At the tail of the robot, staff switch off the battery and plug in the charger. Both devices need a mounting that leaves nothing sticking out of the body.

The shell is formed plastic, 3 mm thick and painted. Its window is 130 × 64 mm with 14 mm corners, centred 470 mm above the ground; formed parts scatter, so expect the window to wander by half a millimetre or so. The skin there is 509 mm behind the robot's middle and leans forward toward the top.

The isolator and the charge socket each need a 22.3 mm panel hole. The isolator's key stands 26 mm in front of its panel, and its body behind is 46 mm across. The socket's head is 34 mm across and 20 long. Plugs are pushed in by hand, in rain too. One per robot, 60 a year.

If the key may not stick out, the devices must sit in a recess. I set the panel's face 478 mm behind the robot's middle, 31 mm under the skin, so the 26 mm key stays inside. The two 22.3 mm holes are 62 mm apart, which gives the 46 mm isolator body and the socket room side by side.

The rim must follow a leaning, curved skin, and 60 a year pay for no mould, so the cup is printed in PA12 and painted like the shell. The panel is 3 mm thick and the side walls 2.5.

It goes in from behind. The walls end level with the skin, with 0.8 mm of play on each side, because the formed window wanders. A flange reaches 9 mm beyond the window and is bonded to the shell's inside; the adhesive fills the gap and keeps rain out.

The part in FreeCAD (millimetres):

```python
"""Service cup."""

import math
import FreeCAD as App
import Part
from FreeCAD import Vector

WALL, BOND = 3, 0.15  # formed ASA, bond line
BELT_Z = 370
DECK_Z = 837
CANOPY_Z = 1104
SHELL_ROWS = ((BELT_Z, 335, 523, 528, 13, 9), (640, 294, 417, 480, 8, 8.5), (DECK_Z, 245, 322, 437, 6, 8), (CANOPY_Z, 167, 180, 328, 4, 7))
PANEL_HOLE = 22.3
SERVICE_Z, SERVICE_W, SERVICE_H, SERVICE_R, SERVICE_FLOOR_Y, SERVICE_PITCH = 470, 130, 64, 14, 478, 62
CUP_WALL = 2.5
CUP_FLANGE = 9
CUP_DEPTH = 10
TAIL_CUP_PLAY = 0.8  # a side: the tail's wide windows scatter with the formed shell, and the flange's adhesive fills the gap


def row_at(rows, z):
    """The plan outline at a height, on smooth curves through the rows."""
    return [sum(r[i] * math.prod((z - s[0]) / (r[0] - s[0]) for s in rows if s is not r) for r in rows) for i in range(1, 6)]


def skin_point(rows, z, turn):
    """A point of the outline at a height; turn runs from the tail over the left flank."""
    half, nose, tail, nose_n, tail_n = row_at(rows, z)
    across, along = math.sin(turn), math.cos(turn)
    reach, n = (tail, tail_n) if along > 0 else (nose, nose_n)
    r = 1 / max(abs(across), abs(along))
    for _ in range(20):
        r -= ((r * across) ** 2 + abs(r * along) ** n - 1) / (2 * r * across**2 + n * abs(r * along) ** n / r)
    return Vector(half * r * across, reach * r * along, z)


def skin_normal(rows, z, turn):
    around = skin_point(rows, z, turn + 0.001) - skin_point(rows, z, turn - 0.001)
    normal = (skin_point(rows, z + 1, turn) - skin_point(rows, z - 1, turn)).cross(around)
    normal.normalize()
    return normal


def ring(rows, z, inset=0, count=48):
    """The closed outline at a height, inset square to the skin."""
    points = []
    for turn in (math.tau * (k / count - 0.25) for k in range(count)):
        out = skin_normal(rows, z, turn)
        points.append(skin_point(rows, z, turn) - Vector(out.x, out.y, 0) * (inset / (1 - out.z**2)))
    curve = Part.BSplineCurve()
    curve.interpolate(Points=points, PeriodicFlag=True, Parameters=[float(k) for k in range(count + 1)])
    return Part.Wire([curve.toShape()])


def hull(rows, z0, z1, inset=0):
    return Part.makeLoft([ring(rows, z0 + (z1 - z0) * k / 4, inset) for k in range(5)], True, False, False, 8)


def shell_hull(inset=0):
    return hull(SHELL_ROWS, BELT_Z, DECK_Z + 20, inset)


def block(grow, y):
    """The window's rounded outline, grown all round and extruded towards the tail from y."""
    width, height = SERVICE_W + 2 * grow, SERVICE_H + 2 * grow
    box = Part.makeBox(width, 120, height, Vector(-width / 2, y, SERVICE_Z - height / 2))
    return box.makeFillet(SERVICE_R + grow, [e for e in box.Edges if e.BoundBox.YLength > 1])


holes = [-SERVICE_PITCH / 2, SERVICE_PITCH / 2]
play = TAIL_CUP_PLAY
back_y = SERVICE_FLOOR_Y - WALL

# The tongue ends flush with the skin
tongue = block(-play, back_y).common(shell_hull())

# The flange is bonded to the inside of the shell; its back is parallel to the skin at the window's centre
slab = Part.makeBox(200, 200, 2 * CUP_DEPTH, Vector(-100, -100, -CUP_DEPTH))
slab.Placement = App.Placement(
    skin_point(SHELL_ROWS, SERVICE_Z, 0),
    App.Rotation(Vector(0, 0, 1), skin_normal(SHELL_ROWS, SERVICE_Z, 0)),
)
flange = block(CUP_FLANGE, back_y).common(slab).common(shell_hull(BOND + WALL))

cup = tongue.fuse(flange)
cup = cup.cut(block(-play - CUP_WALL, SERVICE_FLOOR_Y))
for u in holes:
    cup = cup.cut(Part.makeCylinder(PANEL_HOLE / 2, WALL + 2, Vector(u, back_y - 1, SERVICE_Z), Vector(0, 1, 0)))

result = cup
Part.show(result)
```
